Needed: the left foot of a 75 g two-legged toy, 50,000 a year. Datum: on the sole under the ankle axis, x outward, y to the rear, z up.

- **Ankle:** the foot rolls about a line along y at z = 8.3. The leg's 4 mm barrel spans y = −19.9 to 10.45. Two steel pins, 1.5 by 7 mm, are to be fast in the foot and reach into the barrel's ends.
- **Strut:** its eye, 3 mm thick, is centred at (20.0, −14.5, 7.0). It turns on a shoulder screw put in from the rear: shoulder 2 by 6 mm, thread 1.6 by 3.5 mm.
- **Other foot:** a mirror image about x = −10 that passes close by. Keep to x ≥ −7.8, which leaves room for the legs' side play, with nothing to catch on.

The strut pushes or pulls 16 N. The body's weight wanders from x = −6 outward and well ahead of the ankle. The foot swings forward with its toe high.

The weight wanders outward and forward, so the sole covers x = −7.8 to 22 and reaches 39.5 mm ahead of the ankle. It is 1.2 mm thick. A rounded rim 4.5 mm high stiffens the toe and slides past the other foot. The rim is hollow from below, with walls of 1.1 mm round the toe and about 2 mm next to the front cross wall, to avoid sink marks in the ABS.

Two cross walls, 1.9 mm thick, stand just outside the barrel and grip the pins. With 16 N from the strut and the weight at the toe, the front pin carries about 14 N, or 6 MPa on average over its wall.

The strut's eye sits between two lugs with about 0.4 mm free on each side. The front lug is 4.2 mm thick to hold the screw's thread, and the rear one is a plain 1.9 mm support.

The last 9 mm of the heel turn up by 1.5 mm, so it does not drag while the toe is high. The foot parts at the sole, its walls are drafted, and the holes along y need slides.

CAD program (FreeCAD, mm):

```python
"""Left foot."""

from math import cos, radians, sin, tan
import FreeCAD as App
import Part
from FreeCAD import Vector

DRAFT = 0.6
CLOSE_RUN = 0.15  # play of the strut screw's shoulder in the lugs, where it costs lean
LEAD = 0.3
LIGHT_GRIP = 0.02  # under the knurl of a steel pin in ABS
GAP = 0.15  # end play between neighbours
FRAME_PITCH = 20
LEVER_HOLE = Vector(-14.5, 1.2, 0)
FOOT_ANKLE = 8.3
CANT = 2  # degrees by which the sole is canted, outer edge up, until the walker's weight takes up the play and lays it flat
FOOT_IN = -7.8  # room between the feet for the legs' side play: with the loosest moulded pivots their rounded rims just brush
FOOT_OUT, FOOT_FRONT, FOOT_HEEL, HEEL_R = 22, -39.5, 12.5, 2
SOLE, RIM_HEIGHT, RIM_WIDTH, RIM_WALL = 1.2, 4.5, 3.4, 1.1
HEEL_KICK, HEEL_LENGTH = 1.5, 9  # the heel turns up, as the foot swings toe high
FOOT_WALL, FRONT_WALL_Y = 1.9, -21
PIN_D = 1.5
SLEEVE_THICK = 3
STRUT_FOOT = 8  # height of the strut's eye above the ground, with the sole canted
LUG_HALF, LUG_HEIGHT, FRONT_LUG, LUG_GUSSET = 2.2, 9.5, 4.2, 3
SHOULDER_D = 2
SHOULDER_SEAT = 0.4
STRUT_PILOT_D = 1.25
STRUT_PILOT = 4.2
ANKLE_HEIGHT = FOOT_ANKLE * cos(radians(CANT)) - FOOT_IN * sin(radians(CANT))
STRUT_EYE = App.Rotation(Vector(0, 0, 1), -CANT).multVec(Vector(FRAME_PITCH, STRUT_FOOT - ANKLE_HEIGHT, 0)) + Vector(0, FOOT_ANKLE, 0)  # across and up, in the foot
HEEL_WALL_Y, SOLE_END = FOOT_HEEL - FOOT_WALL / 2, FOOT_HEEL + 0.3
LUG_FACES = [LEVER_HOLE.x + way * (SLEEVE_THICK / 2 + 2 * GAP) for way in (-1, 1)]
SHOULDER_Y = LUG_FACES[0] - SHOULDER_SEAT


def rounded_rectangle(x, y, z, width, length, r):
    """A wire at height z, centred on x and y, with corners of radius r."""
    a, b = width / 2 - r, length / 2 - r
    corners = [Vector(x + a, y + b, z), Vector(x - a, y + b, z), Vector(x - a, y - b, z), Vector(x + a, y - b, z)]
    arcs = [Part.makeCircle(r, c, Vector(0, 0, 1), 90 * i, 90 * i + 90) for i, c in enumerate(corners)]
    out = [Vector(r, 0, 0), Vector(0, r, 0), Vector(-r, 0, 0), Vector(0, -r, 0)]
    edges = []
    for i in range(4):
        j = (i + 1) % 4
        edges += [arcs[i], Part.makeLine(corners[i] + out[j], corners[j] + out[j])]
    return Part.Wire(edges)


def drafted_block(x, y, z0, z1, width, length, r, draft):
    """A rounded block that narrows by the draft on its way from z0 to z1."""
    inset = abs(z1 - z0) * tan(radians(draft))
    return Part.makeLoft([rounded_rectangle(x, y, z0, width, length, r),
                          rounded_rectangle(x, y, z1, width - 2 * inset, length - 2 * inset, r - inset)], True, True)


def post(at, d, z0, z1, draft):
    """A round boss or hole of diameter d at z0 that narrows by the draft on its way to z1."""
    height = abs(z1 - z0)
    return Part.makeCone(d / 2, d / 2 - height * tan(radians(draft)), height, Vector(at.x, at.y, z0), Vector(0, 0, z1 - z0))


def side_hole(at, way, d, depth, lead=LEAD):
    """A hole with a lead-in, which runs from the point at along way."""
    hole = Part.makeCylinder(d / 2, depth, at, way)
    return hole.fuse(Part.makeCone(d / 2 + lead, d / 2, lead, at, way))


def foot_wall(y, outline, peak, thick=FOOT_WALL):
    """A wall across the foot, with a rounded peak and draft on both faces."""
    half, top = thick / 2, FOOT_ANKLE + 6
    lean = top * tan(radians(DRAFT))
    points = [Vector(x, y - thick, z) for x, z in outline]
    wall = Part.Face(Part.makePolygon(points + points[:1])).extrude(Vector(0, 2 * thick, 0))
    wall = wall.makeFillet(peak, [e for e in wall.Edges
                                  if e.CenterOfMass.z > FOOT_ANKLE and abs(e.CenterOfMass.y - y) < 0.01])
    section = [(y - half, 0), (y + half, 0), (y + half - lean, top), (y - half + lean, top)]
    points = [Vector(-2 * FOOT_OUT, v, z) for v, z in section]
    return wall.common(Part.Face(Part.makePolygon(points + points[:1])).extrude(Vector(4 * FOOT_OUT, 0, 0)))


def foot_holes():
    """Mouth, way along Y, diameter and depth of the holes for the ankle pins, and for the strut screw's shoulder and thread."""
    rear = LUG_FACES[1] + FOOT_WALL
    return [((0, FRONT_WALL_Y - FOOT_WALL / 2, FOOT_ANKLE), 1, PIN_D - LIGHT_GRIP, FOOT_WALL + 1),
            ((0, FOOT_HEEL, FOOT_ANKLE), -1, PIN_D - LIGHT_GRIP, FOOT_WALL + 1),
            ((STRUT_EYE.x, rear, STRUT_EYE.y), -1, SHOULDER_D + CLOSE_RUN, rear - SHOULDER_Y),
            ((STRUT_EYE.x, rear, STRUT_EYE.y), -1, STRUT_PILOT_D, rear - SHOULDER_Y + STRUT_PILOT)]


middle, width = (FOOT_IN + FOOT_OUT) / 2, FOOT_OUT - FOOT_IN
tray_length = FRONT_WALL_Y - FOOT_FRONT
tray_y = FOOT_FRONT + tray_length / 2
peak = FOOT_ANKLE + 4.4

sole_length = SOLE_END - FRONT_WALL_Y + 5
foot = Part.Face(rounded_rectangle(middle, SOLE_END - sole_length / 2, 0, width - 0.4, sole_length, HEEL_R))
foot = foot.extrude(Vector(0, 0, SOLE + HEEL_KICK))
tread = [(FOOT_FRONT, 0), (SOLE_END - HEEL_LENGTH, 0), (SOLE_END, HEEL_KICK)]
points = [Vector(-width, y, z) for y, z in tread + [(y, z + SOLE) for y, z in reversed(tread)]]
foot = foot.common(Part.Face(Part.makePolygon(points + points[:1])).extrude(Vector(2 * width, 0, 0)))

tray = drafted_block(middle, tray_y, 0, RIM_HEIGHT, width, tray_length, 2.4, 1)
tray = tray.cut(drafted_block(middle, tray_y - 0.4, RIM_HEIGHT, SOLE,
                              width - 2 * RIM_WIDTH, tray_length - 2 * RIM_WIDTH - 0.8, 1.6, 3))
tray = tray.makeFillet(1.1, [e for e in tray.Edges if e.CenterOfMass.z > RIM_HEIGHT - 0.01])
foot = foot.fuse(tray).removeSplitter()

# The rim is cored out from below
core = drafted_block(middle, tray_y, 0, RIM_HEIGHT - 1.4, width - 2 * RIM_WALL, tray_length - 2 * RIM_WALL, 1.6, 1)
core = core.cut(drafted_block(middle, tray_y, 0, RIM_HEIGHT - 1.4,
                              width - 2 * (RIM_WIDTH - RIM_WALL), tray_length - 2 * (RIM_WIDTH - RIM_WALL), 0.6, -1))
foot = foot.cut(core)

foot = foot.fuse(foot_wall(FRONT_WALL_Y, [(FOOT_IN + 1, 0.5), (FOOT_OUT - 1, 0.5), (FOOT_OUT - 1.2, RIM_HEIGHT - 0.6), (-2.4, peak), (FOOT_IN + 1.2, RIM_HEIGHT - 0.6)], 5)).removeSplitter()
base, inner, outer = HEEL_KICK + 0.4, FOOT_IN + 1.6, FOOT_OUT - 1.6
foot = foot.fuse(foot_wall(HEEL_WALL_Y, [(inner, base), (outer, base), (outer - 0.2, RIM_HEIGHT - 0.6), (-2.4, peak), (inner + 0.2, RIM_HEIGHT + 1)], 6)).removeSplitter()
left, right = STRUT_EYE.x - LUG_HALF, STRUT_EYE.x + LUG_HALF
for y, thick, gusset in ((LUG_FACES[0] - FRONT_LUG / 2, FRONT_LUG, 0.15), (LUG_FACES[1] + FOOT_WALL / 2, FOOT_WALL, LUG_GUSSET)):
    lug = foot_wall(y, [(left - gusset, 0), (right + 0.15, 0), (right, LUG_HEIGHT), (left, LUG_HEIGHT)], 2, thick)
    foot = foot.fuse(lug).removeSplitter()

# The front lug is cored out from below
foot = foot.cut(post(Vector(STRUT_EYE.x, LUG_FACES[0] - FRONT_LUG / 2, 0), LUG_HALF, 0, STRUT_EYE.y - LUG_HALF, 2))
for at, way, d, depth in foot_holes():
    foot = foot.cut(side_hole(Vector(*at), Vector(0, way, 0), d, depth))

result = foot.removeSplitter()
Part.show(result)
```
